Between a servo motor's housing and its brake sits a plate that carries the rear bearing. Measured rearward from the housing's joint face, the 47 x 14 mm bearing lies from -12 to 2 mm and must slide, without creeping round, under a 135 N wave washer that is 2 mm high behind it. Places are (x, y) from the axis, seen from the rear with y up. The housing bore is 109 mm, sealed by a 106 x 2 mm O-ring, with M5 screws at (-34.5, 50.5) every 90 degrees. A 3 mm dowel through the plate at (27, 55) clocks it to the housing and the brake housing. A brake 96 mm across seats at 8 mm with three M4 screws on a 42 mm radius, at 105, 225 and 345 degrees from x toward y. The brake housing meets the plate at 11 mm, is centred on 112 mm, and has M4 screws at (35.5, 53) every 90 degrees. The bearing brings 190 N, the brake 21 N m. An earth screw is needed on top at 4.5 mm, in the power box's gasket seat, which crosses the plate 44 mm wide and 59.5 mm above the axis. The outline is 120 mm square with notched corners; 6,000 are needed yearly.

The shape is a thin web with a boss, ribs and many pockets, which at 6,000 a year suits die-cast A380. The web is 4 mm thick between washer and brake. The bearing boss reaches forward from it into the motor and is stiffened by six ribs, so the bearing takes only 2 mm of length behind the joint.

The spigot and the bearing seat are turned in one chucking, because their common axis sets the rotor's air gap. The seat is 47.02 mm, a sliding fit, and a groove 1.25 mm deep takes an O-ring that lets the outer ring slide but not turn.

Behind, six pads bored to 96 mm centre the brake; between them the recess stays as cast. A register 3 mm high centres the brake housing. The brake's M4 threads run through bosses in the web, since 4 mm alone would hold too few turns.

CAD program (CadQuery, mm):

```python
"""Bearing plate.

z = 0 is the joint face to the housing; z points to the rear of the motor, and y is up.
A name that ends in _AT is a station: its distance behind the motor's mounting face, which lies 144 in front of that joint face.
"""

import cadquery as cq
from math import atan2, cos, degrees, hypot, radians, sin, tan

FRAME = 120
HALF = FRAME / 2
NOTCH, NOTCH_R, EDGE_R = 41, 7, 1.5                    # the corners are notched to clear the mounting screws
PLATE_AT = 144
STOCK = 0.6                                            # on the machined faces of the castings
DRAFT, CORE_DRAFT, CAST_R = 0.8, 2, 1                  # outside and inside, and the radius of cast corners
LEAD_IN, SLIP = 0.5, 0.03                              # chamfer and play of spigots
PRESS = 0.02                                           # the grip of pins and keys
SPIGOT = 6
GLAND_W = 2.6
GLAND_DEPTH = 1.5
GLAND_FROM = 1.5
BODY_SCREW = (-34.5, 50.5)                             # M5, repeated every 90 degrees
REAR_SCREW = (35.5, 53)                                # M4, repeated every 90 degrees
DOWEL = (27, 55)
DOWEL_D = 3
CLEAR = {2: 2.2, 3: 3.4, 4: 4.5, 5: 5.5}               # ISO 273 clearance holes
PITCH = {2: 0.4, 3: 0.5, 4: 0.7, 5: 0.8, 6: 1}
BEARINGS = {6205: (25, 52, 15, 33.6), 6204: (20, 47, 14, 28.6), 6701: (12, 18, 4, 13.9)}      # bore, outside, width, inner ring
FLANGE_CORNER_D = 162
RIB = 3
REAR_BORE = 109
REAR_BEARING_AT = 132
PLATE_T, PLATE_FLOOR, PLATE_POCKET_R, REAR_BOSS_R, REAR_ABUTMENT_D = 11, 4, 51.5, 27.5, 38
REGISTER_D = 112
REGISTER_H = 3
PLATE_RECESS_R, PLATE_TROUGH = 53, 7                   # round the brake's seat
PLATE_CORES = ((21.5, 54.7), 4.5, 8)                   # cored from the rear: place, size and depth
PLATE_DIMPLES = ((13.5, 55.6), 3.4, 7)                 # likewise from the front
PLATE_SLOT = ((29, 49.8), (36.2, 44.8), 4, 8)          # cored from the front: ends, width and depth
PLATE_SEAT_D, PLATE_SEAT_Z = 9, 5                      # for the body screws
CREEP_DEPTH = 1.25
CREEP_W = 2
EARTH_AT = 148.5
EARTH_THREAD = 6.1
EARTH_DRILL = 7.2
BRAKE_AT = 152
BRAKE_D = 96
BRAKE_R = 42
BRAKE_SCREW_ANGLES = (105, 225, 345)
POWER_AT = 123.5
BOX_GASKET_OFF = 11.5
BOX_SEAT, BOX_SEAT_Y = (66, 44, 8), HALF - 0.5         # under the gasket, milled in housing, plate and brake housing to one height over the axis


def polar(r, angle):
    return r * cos(radians(angle)), r * sin(radians(angle))


def turned(point, angle):
    (x, y), (c, s) = point, polar(1, angle)
    return x * c - y * s, x * s + y * c


def four(point):
    return [turned(point, angle) for angle in (0, 90, 180, 270)]


def circle_of(r, angles):
    return [polar(r, angle) for angle in angles]


def lean(depth, angle):
    return depth * tan(radians(angle))


def spigot(d, foot, way):
    """Radius and height along a spigot from its foot to its end, without the O-ring groove."""
    r = (d - SLIP) / 2
    return [(r, foot), (r, foot + way * (SPIGOT - LEAD_IN)), (r - LEAD_IN, foot + way * SPIGOT)]


def gland(d, foot, way):
    """The O-ring groove of that spigot: root diameter, and where it begins and ends."""
    return d - 2 * GLAND_DEPTH, *sorted((foot + way * GLAND_FROM, foot + way * (GLAND_FROM + GLAND_W)))


def bore(d, mouth, floor):
    """Radius and height along a bore with a lead-in."""
    way = 1 if floor > mouth else -1
    return [(d / 2 + LEAD_IN, mouth), (d / 2, mouth + way * LEAD_IN), (d / 2, floor)]


SWING = FLANGE_CORNER_D / 2 + 1
BOSS_END, BRAKE_SEAT, PLATE_END = REAR_BEARING_AT - PLATE_AT, BRAKE_AT - PLATE_AT, PLATE_T + REGISTER_H
PLATE_FRONT = [(PLATE_POCKET_R - 2, -SPIGOT), *spigot(REAR_BORE, 0, -1)[::-1], (SWING, 0)]
PLATE_BORE = [(REAR_BOSS_R + 2, BOSS_END), *bore(BEARINGS[6204][1] + 0.02, BOSS_END, PLATE_FLOOR), (REAR_ABUTMENT_D / 2, PLATE_FLOOR), (REAR_ABUTMENT_D / 2, BRAKE_SEAT + 1)]
PLATE_REAR = [(BRAKE_D / 2 - 2, PLATE_END), ((REGISTER_D - SLIP) / 2 - LEAD_IN, PLATE_END), ((REGISTER_D - SLIP) / 2, PLATE_END - LEAD_IN), ((REGISTER_D - SLIP) / 2, PLATE_T), (SWING, PLATE_T)]
PLATE_RECESS = bore(BRAKE_D, PLATE_END, BRAKE_SEAT)
PLATE_GLAND = gland(REAR_BORE, 0, -1)
CREEP_GLAND = (BEARINGS[6204][1] + 2 * CREEP_DEPTH, *[BOSS_END + (BEARINGS[6204][2] + way * CREEP_W) / 2 for way in (-1, 1)])


def profile(*points):
    """A closed half section through the z axis."""
    return cq.Workplane("XZ").polyline(points).close()


def band(inner, outer, z0, z1):
    return profile((inner, z0), (outer, z0), (outer, z1), (inner, z1))


def beyond(contour, z):
    """The half section between a turned contour and the height z."""
    return profile(*contour, (contour[-1][0], z), (contour[0][0], z))


def within(contour):
    """The half section between a bored contour and the axis."""
    return profile(*contour, (0, contour[-1][1]), (0, contour[0][1]))


def groove(root, z0, z1):
    return band(root / 2, root / 2 + 3, z0, z1)


def hole(d, depth, thread):
    """A hole drilled from y = 0 downward, and tapped d to the depth of its thread."""
    core = (d - PITCH[d]) / 2
    points = [(0, 1), (d / 2, 1), (d / 2, -thread), (core, -thread), (core, -depth), (0, -depth - lean(core, 20))]
    return cq.Workplane("XY").polyline(points).close().revolve()


def at(points, tool):
    """Copies of a tool, moved to the points (x, y)."""
    return cq.Workplane("XY").pushPoints(points).eachpoint(lambda loc: tool.val().moved(loc))


def post(d, z0, z1, draft, tip=0.0, root=0.0):
    """A drafted boss or core pin, d across at z0 and thinner at z1, with a radius at its tip or root."""
    points = [(d / 2, z0), (d / 2 - lean(abs(z1 - z0), draft), z1), (0, z1)]
    if root:
        sunk = z0 - (0.5 if z1 > z0 else -0.5)
        points = [(0, sunk), (d / 2 + 2 * root, sunk), (d / 2 + 2 * root, z0), *points]
    else:
        points = [(0, z0), *points]
    section = cq.Sketch().polygon([*points, points[0]])
    for radius, corner in ((tip, (d / 2, z1, 0)), (root, (d / 2, z0, 0))):
        if radius:
            section = section.vertices(cq.NearestToPointSelector(corner)).fillet(radius).reset()
    return cq.Workplane("XZ").placeSketch(section).revolve()


def body_outline():
    """The square with notched corners that the whole body follows."""
    side = [(HALF, -NOTCH), (HALF, NOTCH), (NOTCH, NOTCH)]
    points = [turned(point, angle) for angle in (0, 90, 180, 270) for point in side]
    inner = NOTCH + 1
    return (
        cq.Sketch()
        .polygon([*points, points[0]])
        .vertices(">X or <X or >Y or <Y")
        .fillet(EDGE_R)
        .reset()
        .vertices(cq.selectors.BoxSelector((-inner, -inner, -1), (inner, inner, 1)))
        .fillet(NOTCH_R)
        .reset()
    )


def ribs(inner, outer, first, z, height):
    """Six drafted ribs, the first of them at that angle."""
    return (
        cq.Workplane("XY", origin=(0, 0, z))
        .polarArray((inner + outer) / 2, first, 360, 6)
        .rect(outer - inner, RIB + 0.5)
        .extrude(height, taper=3)
    )


def plate_slots():
    (x0, y0), (x1, y1), width, depth = PLATE_SLOT
    x, y = (x0 + x1) / 2, (y0 + y1) / 2
    place = degrees(atan2(y, x))
    slope = degrees(atan2(y1 - y0, x1 - x0))
    return (
        cq.Workplane("XY", origin=(0, 0, -STOCK))
        .polarArray(hypot(x, y), place, 360, 4)
        .slot2D(hypot(x1 - x0, y1 - y0) + width, width, slope - place)
        .extrude(depth, taper=3)
    )


def plate_casting():
    parting, front, rear = PLATE_T + STOCK, -SPIGOT - STOCK, PLATE_END + STOCK
    casting = (
        cq.Workplane("XY", origin=(0, 0, parting))
        .placeSketch(body_outline())
        .extrude(-PLATE_T - 2 * STOCK, taper=DRAFT)
        .union(post(REAR_BORE + 2 * STOCK, -STOCK, front, CORE_DRAFT))
        .union(post(REGISTER_D + 2 * STOCK, parting, rear, CORE_DRAFT))
        .cut(post(2 * PLATE_POCKET_R, front, PLATE_FLOOR, 1, tip=CAST_R))
        .union(post(2 * REAR_BOSS_R + 1, PLATE_FLOOR, BOSS_END - STOCK, CORE_DRAFT, root=CAST_R))
        .union(ribs(REAR_BOSS_R - 1, PLATE_POCKET_R + 1, 45, PLATE_FLOOR, -PLATE_FLOOR - 1))
        .union(at(circle_of(BRAKE_R, BRAKE_SCREW_ANGLES), post(9, PLATE_FLOOR, -2, 3)))
    )
    # the brake's recess, with six pads that centre it
    casting = (
        casting
        .cut(post(2 * PLATE_RECESS_R, rear, PLATE_TROUGH, 3, tip=CAST_R))
        .union(post(BRAKE_D - 0.5, PLATE_TROUGH, BRAKE_SEAT + STOCK, 3))
        .union(ribs(BRAKE_D / 2 - STOCK - 0.3, PLATE_RECESS_R + 1, 15, PLATE_TROUGH, rear - PLATE_TROUGH))
    )
    (x, y), size, depth = PLATE_CORES
    casting = casting.cut(at(four((x, y)) + four((-x, y)), post(size, parting, parting - depth, 3, tip=CAST_R)))
    casting = casting.cut(plate_slots())
    (x, y), size, depth = PLATE_DIMPLES
    casting = casting.cut(at(four((x, y)) + four((-x, y)), post(size, -STOCK, depth - STOCK, 3, tip=CAST_R)))
    return (
        casting
        .cut(at(four(BODY_SCREW), post(PLATE_SEAT_D - STOCK, parting, PLATE_SEAT_Z + STOCK, 3)))
        .cut(at(four(REAR_SCREW), post(3.2, parting, PLATE_FLOOR, 3)))
        .cut(post(BEARINGS[6204][1] - STOCK, BOSS_END - STOCK, PLATE_FLOOR - STOCK, 1.5))
        .cut(post(REAR_ABUTMENT_D - STOCK, 0, BRAKE_SEAT + STOCK, CORE_DRAFT))
    )


plate = plate_casting()
for section in (beyond(PLATE_FRONT, -SPIGOT - 2), groove(*PLATE_GLAND), within([(PLATE_BORE[0][0], BOSS_END - 2), *PLATE_BORE]),
                band(0, CREEP_GLAND[0] / 2, *CREEP_GLAND[1:]), beyond(PLATE_REAR, PLATE_END + 2), within(PLATE_RECESS)):
    plate = plate.cut(section.revolve())

plate = (
    plate
    .copyWorkplane(cq.Workplane("XY", origin=(0, 0, PLATE_T)))
    .pushPoints(four(BODY_SCREW))
    .cboreHole(CLEAR[5], PLATE_SEAT_D, PLATE_T - PLATE_SEAT_Z)
    .pushPoints(four(REAR_SCREW) + circle_of(BRAKE_R, BRAKE_SCREW_ANGLES))
    .hole(4)
    .pushPoints([DOWEL])
    .hole(DOWEL_D - PRESS)
)

# the power box's seat
length, width, corner_r = BOX_SEAT
box_seat = (
    cq.Workplane("ZX", origin=(0, BOX_SEAT_Y, 0))
    .center(POWER_AT + BOX_GASKET_OFF - PLATE_AT, 0)
    .rect(length, width)
    .extrude(1)
    .edges("|Y")
    .fillet(corner_r)
)
plate = plate.cut(box_seat)
plate = plate.cut(hole(4, EARTH_DRILL, EARTH_THREAD).translate((0, BOX_SEAT_Y, EARTH_AT - PLATE_AT)))

result = plate
```
